The two battery boxes on the walking machine are long channels folded from 2 mm aluminium sheet, open toward the machine's centre, where a lid goes on. Both ends of each box need closing.

Seen from the end, a channel measures 76 mm wide by 126 mm high outside. Its two folded corners have an outer radius of 7 mm at the front end and 4 mm at the rear. The battery is held by the channel's floor and doesn't lean on the ends.

The closure must be permanent, and should stiffen the channel's mouth. It may add no more than 3 mm to the length at each end. The boxes hang outside the body, where people brush past, indoors. Four pieces a year, and we'd like them all the same.

Nothing presses on this piece, so it can be a flat plate. I set it against the channel's end instead of inside it. The joint then lies open for a weld along all three walls, and the fit doesn't depend on how exactly the channel was folded.

It is cut to the full 76 × 126 mm, in 2 mm 5052-H32. With equal thickness on both sides of the seam, the weld heats both evenly. Each end grows by only 2 mm.

All four corners have a 7 mm radius. That matches the front bends, leaves no pointed corner on the side where people brush past, and lets one plate fit either end of either box, any way up. At the squarer rear bends it falls about 1 mm short of the corner, which the weld fills. On the open side, facing the machine, the channel's square corners stand about 3 mm past it.

Laser cutting is the only forming step. It leaves the edges square and raw, and the weld runs 2 mm behind the outer face, so it wouldn't take the edge off that face's rim, which could scratch a passer-by. The rim therefore has a 0.5 mm chamfer all round, made with a file or deburring tool before the plate is welded on. The chamfered face is set outward.

The part in FreeCAD (millimetres):

```python
"""Side box end."""

import FreeCAD as App
import Part
from FreeCAD import Vector

SIDE_BOX_X = (230, 306)
SIDE_BOX_Z = (1043, 1169)
BOX_T = 2
BOX_R = 5
RIM_BREAK = 0.5  # round the outer face, where people brush past

BOX_HIGH = SIDE_BOX_Z[1] - SIDE_BOX_Z[0]


def make_side_box_end():
    width = SIDE_BOX_X[1] - SIDE_BOX_X[0]
    end = Part.makeBox(width, BOX_HIGH, BOX_T, Vector(-width / 2, -BOX_HIGH / 2, 0))
    corners = [e for e in end.Edges if abs(e.CenterOfMass.z - BOX_T / 2) < 0.01]
    end = end.makeFillet(BOX_R + BOX_T, corners)
    rim = [e for e in end.Edges if e.CenterOfMass.z > BOX_T - 0.01]
    return end.makeChamfer(RIM_BREAK, rim)


result = make_side_box_end()
Part.show(result)
```
